We need 300 a year of the body of a mower's flail rotor, which turns at 3,200 rpm in bearings 1,048 mm apart. From its middle, 20 sets of steel lugs are welded on at a pitch of 48 mm, out to 456 each way, with their pins 75 from the axis. At each end a 35 mm stub shaft is centred by two round plates. One is 79.97 mm in diameter and 8 thick with its inner face at 400; the other is a 96 mm cover whose spigot, 79.97 in diameter and 6 long, enters the end at 478. The inner plate must be fixed although nobody can reach inside. The whole rotor weighs 25 kg and takes 31 N m. If a pair of flails is lost, 3.4 kN turns with it.

Stiffness and true ends matter here. Standard 3-inch pipe in S355, 88.9 x 6.3, gives both lightness and a good weld base. The brief's 25 kg is right for a 5 mm wall; this one makes the rotor 27 kg. As a plain beam with that mass it vibrates at about 150 Hz, against 54 Hz of turning; the thinner stubs lower that somewhat.

A lost pair bends it with 3.4 x 1,048/4 = 890 N m, or 28 MPa.

Pipe isn't round enough inside to centre a shaft. So it is faced to 956 mm and bored to 80 at both ends, 78 deep. The bore leaves 4.45 mm of wall, and its step, 1.85 mm high, stops the inner plate at 400. A 5 mm wall saves 2 kg but isn't safe: standard pipe may be 1% over on diameter and 10% under on wall, which makes it 80.8 inside, so that the bore cuts nothing and the plate has neither seat nor stop. With 6.3 mm the same tolerances leave a step of at least 0.7 mm. Three 10 mm holes at each end, over the middle of that plate, let it be plug-welded from outside.

CAD program (CadQuery, mm):

```python
"""Rotor tube."""

import cadquery as cq

LEFT, RIGHT = -1, 1
SIDES = (LEFT, RIGHT)
RING_LEAD = 0.5
ROTOR_D, ROTOR_WALL, ROTOR_HALF = 88.9, 6.3, 478  # the wall leaves a step behind the bore, even in the widest and thinnest pipe
ROTOR_BORE = 80  # each end of the tube is bored true, for the inner plate and the cover's spigot
DISC_T = 8
STUB_Y = 400
PLUG_D, PLUGS = 10, 3  # the inner plates are plug-welded through the tube

bore = ROTOR_BORE / 2
seat = [(0, STUB_Y), (bore, STUB_Y), (bore, ROTOR_HALF - RING_LEAD), (bore + RING_LEAD, ROTOR_HALF), (0, ROTOR_HALF)]
tube = (
    cq.Workplane("XY")
    .circle(ROTOR_D / 2)
    .circle(ROTOR_D / 2 - ROTOR_WALL)
    .extrude(ROTOR_HALF, both=True)
)
for s in SIDES:
    tube = tube.cut(
        cq.Workplane("XZ")
        .polyline([(r, s * z) for r, z in seat])
        .close()
        .revolve(360, (0, 0, 0), (0, 1, 0))
    )

plugs = (
    cq.Workplane("XZ", origin=(0, ROTOR_D / 2, 0))
    .pushPoints([(0, s * (STUB_Y + DISC_T / 2)) for s in SIDES])
    .circle(PLUG_D / 2)
    .extrude(2 * ROTOR_WALL)
)
for k in range(PLUGS):
    tube = tube.cut(plugs.rotate((0, 0, 0), (0, 0, 1), k * 360 / PLUGS))

result = tube
```
